Design the closing plate for a radiator's pipe opening, for storage and transport.

- It closes a flange 150 mm square with a bore of 82.9 mm, over a flat rubber gasket 5 mm thick.
- Four M12 bolts at 10 Nm, on a 160 mm circle, on the diagonals. Washers are 24 mm across.
- For inspection it must hang from one slack bolt, leave the bore fully open, and swing back without being taken off.
- The gasket must be pressed all the way round, also midway between bolts 113 mm apart.
- It should not stand out past the flange when shut.
- Outdoors for months.
- 12,000 a year, and it is thrown away or returned after use, so it must be cheap.

A cheap throw-away piece should come off the press finished, so this is a flat S235 blank, pierced and cut in one compound die, then painted.

Its outline is the flange's own: 150 mm square with 4 mm corners. The stiffness between the bolts sets the thickness. Bending stiffness grows with the cube, so 5 mm plate is (5/3)³ = 4.6 times as stiff as 3 mm, which I expect to lift off the gasket midway.

The four holes are 13 mm, loose enough for an M12 bolt to act as a pivot, with 12 mm of steel out to the edge. Hung by one corner hole from either of the flange's two lower bolts, the plate drops with its centre 80 mm below the bolt. Its nearest edge then clears the bore by about 20 mm, so the inspector sees straight in. The bolt left in must be a lower one: from an upper bolt the plate would still cover more than half of the bore.

The part in build123d (millimetres):

```python
"""Cover."""

from math import sqrt
from build123d import *

FLANGE = 150
FLANGE_R = 4
BOLT_CIRCLE = 160
BOLT_SQUARE = BOLT_CIRCLE / sqrt(2)
COVER_T = 5
COVER_HOLE = 13
thickness = COVER_T
hole = COVER_HOLE
bore = 0

with BuildPart() as plate:
    with BuildSketch():
        RectangleRounded(FLANGE, FLANGE, FLANGE_R)
        with GridLocations(BOLT_SQUARE, BOLT_SQUARE, 2, 2):
            Circle(hole / 2, mode=Mode.SUBTRACT)
        if bore:
            Circle(bore / 2, mode=Mode.SUBTRACT)
    extrude(amount=thickness)

result = plate.part
```
